The beam is the backbone of a robot arm's floor track, used indoors. Measure from mid-length, mid-width and underside.

- Rails: two, 23 wide and 1,000 long, at z = 83, y = ±56. Each needs a straight edge to lie against, and M6 screws every 60 mm from x = -480 to 480.
- Feet: at x = ±250. Clamp tongues reach 4 mm into both side faces (y = ±80) and press down at z = 16.25; they are 5.75 thick.
- Belt: 50 wide, returns inside the beam between z = 24.5 and 29.
- End plates: M8 screws at y = ±68, z = 8 and 75.
- Brackets: on the side y = 80, held by M5 slot nuts at z = 42 and 62. The nuts are 10.5 wide and 4.5 thick, with a 5.8 nose.

The rails bring 590 N and a 300 Nm tilt. We need 150 a year.

Everything except the screw holes runs the full length, so I extrude the section in 6063-T6 and saw it. A central channel, 60 wide and 72 high, gives the belt 5 mm on each side. Two side cavities save weight, and the 5 mm webs between them and the channel tie top to bottom.

The rails need better flatness than an extrusion gives. Their seats are milled, and the rail holes drilled in the same set-up. A 1.5 mm shoulder at y = ±44.5 is the edge that each rail lies against. Under the seats 13 mm of metal remains, over two diameters of M6 thread, and the holes open into the side cavities.

Each side has three slots: a low one with an 8.5 mm mouth and a 3 mm lip for the clamps, and two with 6 mm mouths for the nuts. The corners stay solid for M8 threads 22 mm deep.

The model, in build123d:

```python
"""Beam. Its underside lies at z = 28, so heights here are 28 more than those measured from it."""

from collections import namedtuple
from math import dist
from build123d import *

X = Vector(1, 0, 0)
Z = Vector(0, 0, 1)
STANDING = (Align.CENTER, Align.CENTER, Align.MIN)
CUT = Mode.SUBTRACT
PITCH = {3: 0.5, 4: 0.7, 5: 0.8, 6: 1, 8: 1.25, 10: 1.5, 12: 1.75, 16: 1.5}
BEAM_L, BEAM_W, BEAM_Z0, BEAM_Z1 = 1000, 160, 28, 111
SIDE = BEAM_W / 2
SLOTS = ((48.5, 8.5, 3, 14, 6), (70, 6, 2, 11, 5), (90, 6, 2, 11, 5))  # height, opening, lip, width and depth behind it
DATUM_H = 1.5  # shoulder that the rails are set against
BEAM_SCREWS = [(y, z) for y in (-68, 68) for z in (36, 103)]
RAIL_Y = 56
RAIL_W = 23
RAIL_PITCH = 60
RAIL_SCREWS = [RAIL_PITCH * k for k in range(-8, 9)]


def outline(points, plane=Plane.XY):
    """A closed sketch through (u, v) corners, each rounded or chamfered by its third number."""
    turn = sum(a[0] * b[1] - b[0] * a[1] for a, b in zip(points, [*points[1:], points[0]]))
    with BuildSketch(plane) as sketch:
        Polygon(*[p[:2] for p in (points if turn > 0 else points[::-1])], align=None)
        for size in {p[2] for p in points if len(p) > 2 and p[2]}:
            corners = [v for v in sketch.vertices() if any(p[2:] == (size,) and dist(p[:2], (v.X, v.Y)) < 1e-5 for p in points)]
            fillet(corners, size) if size > 0 else chamfer(corners, -size)
    return sketch.sketch


def mirrored(half):
    """A whole outline from its right half."""
    return [*half, *[(-p[0], *p[1:]) for p in half[::-1] if p[0]]]


Bore = namedtuple("Bore", "at way d depth kind through sink")


def tapped(at, way, m, depth, through=False):
    return Bore(Vector(at), way, m, depth, "tap", through, None)


def pilot(hole):
    """Diameter and depth of the drilled hole under a thread or a reamed hole."""
    if hole.kind == "tap":
        return round(hole.d - PITCH[hole.d] + 0.01, 1), hole.depth + 3.5 * PITCH[hole.d]
    return hole.d - 0.2, hole.depth + 1


def drill(holes):
    rounds = {}
    for h in holes:
        steps = [(h.d, h.depth), h.sink, pilot(h) if h.kind != "drill" and not h.through else None]
        for size in filter(None, steps):
            rounds.setdefault(size, []).append(Plane(h.at, z_dir=h.way))
    for (d, depth), planes in rounds.items():
        with Locations(*planes):
            if depth:
                Cylinder(d / 2, depth, align=STANDING, mode=CUT)
            else:
                with Locations((0, 0, -1)):
                    Cone(d / 2 + 1, 1, d / 2, align=STANDING, mode=CUT)


def beam_section(stock=0):
    """Outline and cavities in (y, z)."""
    side = [(SIDE, BEAM_Z0, 2)]
    for z, opening, lip, width, depth in SLOTS:
        half = [(SIDE, opening / 2), (SIDE - lip, opening / 2), (SIDE - lip, width / 2), (SIDE - lip - depth, width / 2)]
        side += [(y, z - h) for y, h in half] + [(y, z + h) for y, h in half[::-1]]
    shoulder = RAIL_Y - RAIL_W / 2 - stock
    side += [(SIDE, BEAM_Z1 + stock), (shoulder + 2 * stock, BEAM_Z1 + stock), (shoulder + 2 * stock, BEAM_Z1 + DATUM_H)]
    wing = [(35, 34), (58, 34), (65, 44), (65, 92), (61, 98), (35, 98)]
    return mirrored(side), [mirrored([(27, 34), (30, 37), (30, 103), (27, 106)]), wing, [(-y, z) for y, z in wing]]


def beam_holes():
    top = [tapped((x, y, BEAM_Z1), -Z, 6, 13.5, True) for x in RAIL_SCREWS for y in (-RAIL_Y, RAIL_Y)]
    return top + [tapped((end * BEAM_L / 2, y, z), X * -end, 8, 22) for end in (-1, 1) for y, z in BEAM_SCREWS]


outer, cavities = beam_section()
with BuildPart() as beam:
    extrude(outline(outer, Plane.YZ), BEAM_L / 2, both=True)
    for cavity in cavities:
        extrude(outline(cavity, Plane.YZ), BEAM_L / 2, both=True, mode=CUT)
    drill(beam_holes())

result = beam.part
```
